A crossed-roller bearing in a robot's elbow must be held in its housing by its outer ring. That ring's face runs from 270 to 300 mm across and stands 0.4 mm proud of the housing, whose face is 336 mm across and has sixteen M6 threads, 17 mm deep, on a 318 mm circle. The inner ring turns and must not be touched. Another link turns 16 mm in front of the ring's face. In a crash the bearing is tilted with up to 5.5 kN m. One goes into each of 120 robots a year.

The retainer must press on the ring before it meets the housing, so its rear is one flat turned face over the 0.4 mm gap. A bore of 282 mm gives 9 mm of grip on the outer ring and keeps 6 mm away from the inner one.

Tilting puts 4 x 5.5/(16 x 0.318) = 4.3 kN on the worst screw, which an M6 holds.

The gap doesn't stay open at the rim. The screws pull 9 mm outside the bearing's edge and roll the retainer over it. To close 0.4 mm over the 18 mm from there to the rim, it rolls by 0.022 rad, which takes 210,000 x 3,000 x 0.022/154.5² = 580 N mm on each millimetre round, or 3.9 kN a screw. An M6 of class 8.8, tightened to 10 N m, pulls with about 9 kN. The rim takes half of the other 5.1 kN, and the bearing keeps about 6.4 kN a screw. A crash asks for 4 x 5.5/(16 x 0.3) = 4.6 kN there, so the bearing stays seated, but only if the screws get their full torque.

At 11 mm thick the ring leaves 5 mm to the turning link. The screw heads must not use that up, so they sit in 11 mm pockets over a 4.5 mm floor and end below the surface. The outside is 336 mm, level with the housing's edge.

S235 plate is laser-cut to a ring, then faced and drilled.

CAD program (build123d, mm):

```python
"""Bearing retainer."""

from collections import namedtuple
from math import acos, cos, radians, sin, tan
from build123d import *

Bolts = namedtuple("Bolts", "d count pcd length depth")  # a bolt circle: screw size and length, depth of its tapped holes
CLEAR = {3: 3.4, 4: 4.5, 5: 5.5, 6: 6.6, 8: 9, 10: 11, 12: 13.5, 16: 17.5, 20: 22}
RETAINER = (336, 282)
RETAINER_T = 11
RETAINER_BOLTS = Bolts(6, 16, 318, 20, 17)
RETAINER_FLOOR = 4.5


def rounded_wire(plane, corners):
    """A closed wire through corners (u, v) or (u, v, radius)."""
    points = [plane.from_local_coords(c[:2]) for c in corners]
    turns = []
    for k, (corner, p) in enumerate(zip(corners, points)):
        if len(corner) < 3:
            turns.append((p, None, p))
            continue
        a, b = (points[k - 1] - p).normalized(), (points[(k + 1) % len(points)] - p).normalized()
        half = acos(a.dot(b)) / 2
        turns.append((p + a * (corner[2] / tan(half)), p + (a + b).normalized() * (corner[2] / sin(half) - corner[2]), p + b * (corner[2] / tan(half))))
    edges = []
    for (start, middle, end), following in zip(turns, turns[1:] + turns[:1]):
        if middle is not None:
            edges.append(Edge.make_three_point_arc(start, middle, end))
        if (following[0] - end).length > 1e-6:
            edges.append(Edge.make_line(end, following[0]))
    return Wire(edges)


def outline(plane, *corners):
    return Face(rounded_wire(plane, corners))


def half(*corners):
    """Half section (radius, z) of a piece that is round about z."""
    return outline(Plane.XZ, *corners)


def circle_of(bolts):
    """The places of a bolt circle, half a pitch off the x axis."""
    return [(bolts.pcd / 2 * cos(a), bolts.pcd / 2 * sin(a)) for a in (radians(360 * (k + 0.5) / bolts.count) for k in range(bolts.count))]


def spots(frame, places):
    return [frame * Pos(*p) for p in (circle_of(places) if isinstance(places, Bolts) else places)]


def cut_down(*corners):
    return Solid.revolve(half((0, corners[0][1]), *corners, *([(0, corners[-1][1])] if corners[-1][0] else [])), 360, Axis.Z)


def plain(d, depth, above=0):
    """A plain hole or spot face from z = 0 down; above clears what stands over it."""
    return cut_down((d / 2, above), (d / 2, -depth))


CUT = Mode.SUBTRACT


def holed_disc(outside, bore, thick, bolts):
    with BuildPart() as disc:
        with BuildSketch():
            Circle(outside / 2)
            if bore:
                Circle(bore / 2, mode=CUT)
            with Locations(circle_of(bolts)):
                Circle(CLEAR[bolts.d] / 2, mode=CUT)
        extrude(amount=thick)
    return disc.part


size = RETAINER
bolts = RETAINER_BOLTS

with BuildPart() as presser:
    add(holed_disc(*size, RETAINER_T, bolts))
    with Locations(spots(Pos(Z=RETAINER_T), bolts)):
        add(plain(11, RETAINER_T - RETAINER_FLOOR), mode=CUT)

result = presser.part
```
